- Clear cover over a valve's position indicator, to be read from the side and from above.
- Datum: the flat face of a switch box's cover, on the indicator's axis. The face is 68 mm across.
- Under the dome is a fixed mask: a half ball of 20.5 mm radius, centred 15 mm up, on a skirt that widens to 21.04 mm at the datum. The dome must hold it down.
- Seal: an O-ring of 2 mm cord on a 48 mm circle, in a groove 1.6 mm deep and 2.5 mm wide.
- Fixing: four M4 screws on a 59 mm circle, at 45 degrees to the box's sides.
- Outdoors, IP65, with knocks from tools. It isn't part of the flameproof enclosure.
- 5,000 a year.

It has to be clear and survive a dropped spanner, which points to polycarbonate, moulded in one piece. The grade must be UV-stabilised, since plain polycarbonate yellows and turns brittle in sunlight.

The shell follows the mask at 0.3 mm, so the mask can't lift out of place. It is 2.2 mm thick, a half ball of 23 mm outside radius on a skirt with 2 degrees of draft, and stands 38 mm high.

The flange is 6 mm thick, to press the O-ring evenly between screws. Its inner edge is at 21.3 mm and its outer edge at 25.6 mm, which covers the whole groove; the cord is squeezed by 20 percent.

Screw ears reach out to 33.8 mm, just inside the flat face. There are eight ears with holes, of which four take screws. The holes are 4.7 mm at the bottom and taper by 1 degree, so that pins in the mould can form them.

The model, in CadQuery:

```python
"""Dome."""

from math import hypot, radians, sin, cos, tan
import cadquery as cq

CLEAR = {4: 4.5, 5: 5.5, 6: 6.6, 8: 9, 10: 11, 12: 13.5}
DOME_R = 23
DOME_C = 15
DOME_RIM = 6
DOME_SCREW_R = 29.5
DOME_SEAL_R = 24


def polar(r, a):
    return r * cos(a), r * sin(a)


def bell(r, angle=2):
    """A half ball on a drafted skirt."""
    x, y = polar(r, radians(angle))
    edge = (x, DOME_C + y)
    mid_x, mid_y = polar(r, radians((90 + angle) / 2))
    return (
        cq.Workplane("XZ")
        .moveTo(0, 0)
        .lineTo(edge[0] + edge[1] * tan(radians(angle)), 0)
        .lineTo(*edge)
        .threePointArc((mid_x, DOME_C + mid_y), (0, DOME_C + r))
        .close()
        .revolve(360, (0, 0), (0, 1))
    )


DOME_IN = 20.8

flange = cq.Workplane("XY").circle(DOME_SEAL_R + 1.6).extrude(DOME_RIM)
for angle in (0, 45, 90, 135):
    flange = flange.union(
        cq.Workplane("XY").slot2D(2 * DOME_SCREW_R + 8.6, 8.6, angle).extrude(DOME_RIM)
    )
outline = flange.faces("<Z").wires().val()
outline = outline.fillet2D(
    1.5, [v for v in outline.Vertices() if hypot(v.X, v.Y) < DOME_SEAL_R + 2]
)

screws = (
    cq.Workplane("XY")
    .polarArray(DOME_SCREW_R, 0, 360, 8)
    .circle(CLEAR[4] / 2 + 0.1)
    .extrude(DOME_RIM, taper=1)
)

result = (
    cq.Workplane("XY")
    .add(outline)
    .toPending()
    .extrude(DOME_RIM, taper=1)
    .union(bell(DOME_R))
    .cut(bell(DOME_IN))
    .cut(screws)
)
```
